A robot's upper arm is a tube, 86 mm outside and 80 mm inside. Each end needs a piece that joins it to a joint housing.

From the parting plane with the housing, z = 0, toward the tube:
- The housing's rim is 83 to 93 mm across, with 19 face teeth 18° apart, 30° flanks and, in place of a twentieth tooth, a double-width hollow at 0°.
- A split V-clamp, 12 mm wide, pulls both rims together. It needs a 93 mm rim to z = 3.2, then a 30° flank down to an 88 mm neck.
- A rubber band covers the clamp and needs a shoulder 116 mm across at z = 6.5.
- The tube starts at z = 30.

Wires run through the middle and need 70 mm. Bending reaches 242 N m in a collision. The teeth at both ends of the arm must line up with each other. Indoors, IP54; 8,000 a year.

Everything here is round except the teeth, so I turn it in 6061-T6, which also welds to the tube.

The rim follows the clamp. Behind it the 116 mm shoulder runs on to z = 10.5 and then flares down to the tube's 86 mm at z = 26.5, with rounded corners. The bore narrows from 83 to 76 mm, wide enough for the wires.

A spigot 5 mm long and 79.7 mm across enters the tube. It centres the tube and backs a laser weld all round at z = 30, where the outsides are flush and the seam can be dressed.

The neck is the thinnest ring, 88 mm outside and 83 inside: 242,000 / 13,960 = 17 MPa, which is low for this alloy. The weld, 86 mm outside and 80 inside, takes 242,000 / 15,690 = 15 MPa, but its heat softens the alloy there to a yield of about 110 MPa. That makes the weld the weakest place, still with seven times in hand.

The teeth are cut after welding, so heat can't turn one end against the other. One gap is left uncut, which makes the wide tooth for the housing's hollow.

The part in CadQuery (millimetres):

```python
"""Upper tube end."""

from math import radians, tan
import cadquery as cq

R, RIM, NECK, BORE, TEETH = 58, 46.5, 44, 41.5, 20  # R: the shoulder for the rubber band
CLAMP_ROOM = 6.5
FLANK, TOOTH_TIP, RIM_EDGE = 30, 1.2, 3.2
UPPER_R, UPPER_WALL, UPPER_FLARE = 43, 3, (10.5, 26.5)  # the flare runs between these distances from the parting
UPPER_SEAM = 30
BACKING, BACKING_WALL, BACKING_PLAY = 5, 2, 0.15  # the spigot that centres a tube and backs its weld


def slope(degrees):
    return tan(radians(degrees))


def outline(corners):
    """A closed sketch through corners (x, y); a third entry breaks the corner, as on a drawing: "C0.5" or "R3"."""
    sketch = cq.Sketch().polygon([c[:2] for c in corners + corners[:1]])
    for x, y, *broken in corners:
        if broken:
            corner = sketch.reset().vertices(cq.selectors.NearestToPointSelector((x, y, 0)))
            (corner.chamfer if broken[0][0] == "C" else corner.fillet)(float(broken[0][1:]))
    return sketch.reset()


def rim_section():
    """From the bore over the toothed rim to the foot of the neck."""
    neck = RIM_EDGE + (RIM - NECK) * slope(FLANK)
    return [(BORE, -TOOTH_TIP), (RIM, -TOOTH_TIP, "C0.3"), (RIM, RIM_EDGE), (NECK, neck), (NECK, CLAMP_ROOM)]


def gap_depth(r):
    return r * slope(90 / TEETH) * slope(FLANK)


def tooth_gap():
    """What is cut between two teeth of a rim that faces -z, with the parting at z = 0."""
    start, run = BORE - 2, RIM - BORE + 3
    root = gap_depth(start)
    half = (root + 2) / slope(FLANK)
    corners = [cq.Vector(start, 0, root), cq.Vector(start, half, -2), cq.Vector(start, -half, -2)]
    face = cq.Face.makeFromWires(cq.Wire.makePolygon(corners, close=True))
    return cq.Workplane(obj=cq.Solid.extrudeLinear(face, cq.Vector(run, 0, gap_depth(run))))


def flare_section(r, wall, flare, seam):
    """A tube's flared end, from its bore round to the spigot in the tube; the parting is at z = 0."""
    backing, bore = r - wall - BACKING_PLAY, r - wall - BACKING_WALL
    return [(bore, seam + BACKING), (bore, flare[1] + 2), (BORE, flare[0] + 2), *rim_section(), (R, CLAMP_ROOM, "C0.3"),
            (R, flare[0], "R3"), (r, flare[1], "R6"), (r, seam), (backing, seam), (backing, seam + BACKING, "C0.5")]


section = outline(flare_section(UPPER_R, UPPER_WALL, UPPER_FLARE, UPPER_SEAM))
result = cq.Workplane("XZ").placeSketch(section).revolve(360, (0, 0, 0), (0, 1, 0))

# the gap left out at +x makes a tooth of double width
gap = tooth_gap()
for k in range(1, TEETH):
    result = result.cut(gap.rotate((0, 0, 0), (0, 0, 1), 360 * k / TEETH))
```
